A robot's waist turns a little over half a turn each way, and its end stop needs a loose piece that a dog on the turning part pushes along from either side until it meets a rubber pad. The piece slides on a flat seat (the datum) in a housing whose pocket is 36 mm wide, 20 mm high and 132 mm long between the pads; above it a 12 mm roof has a slot 22.8 mm wide and 120 mm long, and the dog's tip passes 36 mm above the seat, with its plate from 70 mm upward. It must travel 42 mm each way from the middle, let the pad give 4 mm before steel meets steel, and stand 24 kN from the dog, in dust and grease, in 300 robots a year.

The piece has to stay captive under the roof and still reach the dog, so it is a foot with a finger, milled in one from C45 bar.

The pocket less the travel gives the foot's length: 132 − 84 = 48 mm. The slot less travel and pad give makes the finger 120 − 84 − 8 = 28 mm long. The foot is 35.8 mm wide and 19.8 high, 0.2 less than its pocket. The finger is 22 mm wide, with 0.8 mm of play in the slot, so the foot does the guiding.

The finger's top is at 62 mm, which gives the dog 26 mm of overlap and clears its plate by 8. The push acts about 29 mm above the foot: 24 kN × 29 mm on some 2,600 mm³ is about 270 MPa. That is below the yield of C45 even when normalised, about 305. The finger's corners have a 5 mm radius, like the ends of the slot.

The model, in CadQuery:

```python
"""Stop slider."""

import cadquery as cq

WAIST_STOP = dict(foot=(48, 36, 20), finger=(28, 22), top=62, play=0.2, radius=5)


def tile(width, height, radius):
    """A rectangle with round corners."""
    return cq.Sketch().rect(width, height).vertices().fillet(radius)


SLIDER_FOOT = (WAIST_STOP["foot"][0], WAIST_STOP["foot"][1] - WAIST_STOP["play"], 3)

s = WAIST_STOP
foot = cq.Workplane("XY").placeSketch(tile(*SLIDER_FOOT)).extrude(s["foot"][2] - s["play"])
finger = cq.Workplane("XY").placeSketch(tile(*s["finger"], s["radius"])).extrude(s["top"])

result = foot.union(finger)
```
